- Ring that holds a surgical robot's exchangeable grasper in its wrist; fingers undo it.
- Datum: end face of the wrist's tube, Z toward the jaws.
- Tube: outside thread M9 × 0.5 from z −2.9 to 0. Behind it a fixed boss, 10.6 mm across, ends at z −3.1, inside a fixed rim of 13.4 mm bore that ends at z −3.4; the fixed floor between them lies at z −5.
- Tool: flange 8.3 mm across, z 0 to 0.8, to be clamped on the tube; then a 7.4 mm head up to z 8.6. The open jaws' tails swing out past it, to 8.2 mm across, between z 1.7 and 3.8.
- Tube and tool turn endlessly; boss and rim stand still.
- The tool is live, up to 2.5 kV peak. Wet.
- Pull on the tool: 5 N.
- 100 a year.

The tool is live and people touch this ring, so it must insulate. Acetal does, takes up little water and turns well, and 5 N on a 9 mm thread is no load for it.

The bore follows what it covers: 10.9 mm over the fixed boss, the thread, a shoulder at z 0.8 that presses the flange onto the tube, then 7.5 mm round the head. A groove of 8.5 mm from z 1.5 to 4 gives the open jaws' tails 0.15 mm a side. In one of 8.2 mm from z 1.6 to 3.6 they would have no play at its floor when fully open, and would foul its front edge by 0.04 mm a side.

Outside, it starts at 13 mm, which runs in the rim with 0.2 mm a side and overlaps it by 1 mm. It then tapers to 9.4 mm, so that it hides less of the view to the jaws. Ten flutes, about 0.4 mm deep, give wet gloves a grip. They leave only about 0.3 mm of wall at the front of the groove, where flutes 0.1 mm deeper would leave under 0.2 mm, and about 0.5 mm toward the tip. Neither place carries clamping load. The thread lies in the thicker part.

CAD program (build123d, mm):

```python
"""Tool collar. Z points toward the jaws; the end face of the wrist's tube, the brief's datum, lies at Z = 60."""

import math
from collections import namedtuple
from build123d import *

UP = (0, 0, 1)
LEAD, BREAK = 0.3, 0.15  # lead-in of seats; broken edge of small turned pieces


def polar(origin, distance, angle):
    return origin[0] + distance * math.cos(math.radians(angle)), origin[1] + distance * math.sin(math.radians(angle))


TUBE_TO = 60
TUBE_HEAD = 57.1
TUBE_THREAD = (9, 0.5)
NOSE_BOSS_D = 10.6
FLANGE_T = 0.8
HEAD_D = 7.4
COLLAR_FROM, COLLAR_TO, COLLAR_D, COLLAR_TIP_D, FLUTES, FLUTE_D, FLUTE_DEPTH = 55.6, 65.5, 13, 9.4, 10, 2.5, 0.65
TAIL_ROOM = (8.5, 61.5, 64)  # diameter, from, to


def steps(start, *lengths, chamfer=BREAK, inside=False):
    """The (radius, z) outline through (diameter, end) steps, its sharp edges chamfered. A diameter of 0 is solid."""
    points, sign = [], -1 if inside else 1
    for k, (d, end) in enumerate(lengths):
        r = d / 2
        before = sign * (r - lengths[k - 1][0] / 2) if k else 9
        after = sign * (r - lengths[k + 1][0] / 2) if k + 1 < len(lengths) else 9
        a, b = (min(chamfer, rise - 0.2, (end - start) / 3) if d and rise > 0.29 else 0 for rise in (before, after))
        points += [(r - sign * a, start), (r, start + a)] if a else [(r, start)]
        points += [(r, end - b), (r - sign * b, end)] if b else [(r, end)]
        start = end
    return points


Round = namedtuple("Round", "outside inside", defaults=(None,))


def turned(shape, on=Plane.XY, mode=Mode.ADD):
    """Revolves an outline about the Z of a plane."""
    inside = shape.inside or [(0, shape.outside[0][1]), (0, shape.outside[-1][1])]
    corners = [*shape.outside, *inside[::-1]]
    corners = [p for p, q in zip(corners, corners[1:] + corners[:1]) if math.dist(p, q) > 1e-6]
    revolve(Face(Wire.make_polygon([on.from_local_coords((r, 0, z)) for r, z in corners])), Axis(on.origin, on.z_dir), mode=mode)


def post(at, way, d, length, mode=Mode.ADD):
    turned(Round([(d / 2, 0), (d / 2, length)]), Plane(at, z_dir=way), mode)


COLLAR_SEAT = TUBE_TO + FLANGE_T
COLLAR = Round([(COLLAR_D / 2 - LEAD, COLLAR_FROM), (COLLAR_D / 2, COLLAR_FROM + LEAD), (COLLAR_D / 2, TUBE_HEAD), (COLLAR_TIP_D / 2, COLLAR_TO - LEAD), (COLLAR_TIP_D / 2 - LEAD, COLLAR_TO)],
               steps(COLLAR_FROM, (NOSE_BOSS_D + 0.3, TUBE_HEAD), (TUBE_THREAD[0], COLLAR_SEAT), (HEAD_D + 0.1, COLLAR_TO), inside=True))


def flute_line():
    """The middle of the ball that cuts a flute, at its two ends."""
    out = FLUTE_D / 2 - FLUTE_DEPTH
    return (COLLAR_D / 2 + out + 0.3, TUBE_HEAD - 0.2), (COLLAR_TIP_D / 2 + out - 0.05, COLLAR_TO + 1)


(r0, z0), (r1, z1) = flute_line()
with BuildPart() as collar:
    turned(COLLAR)
    post((0, 0, TAIL_ROOM[1]), UP, TAIL_ROOM[0], TAIL_ROOM[2] - TAIL_ROOM[1], Mode.SUBTRACT)  # the open jaws' tails swing into this groove
    for k in range(FLUTES):
        a, b = (Vector(*polar((0, 0), r, 360 * (k + 0.5) / FLUTES), z) for r, z in ((r0, z0), (r1, z1)))
        post(a, b - a, FLUTE_D, (b - a).length, Mode.SUBTRACT)
        with Locations(a):
            Sphere(FLUTE_D / 2 - 0.005, mode=Mode.SUBTRACT)

result = collar.part
```
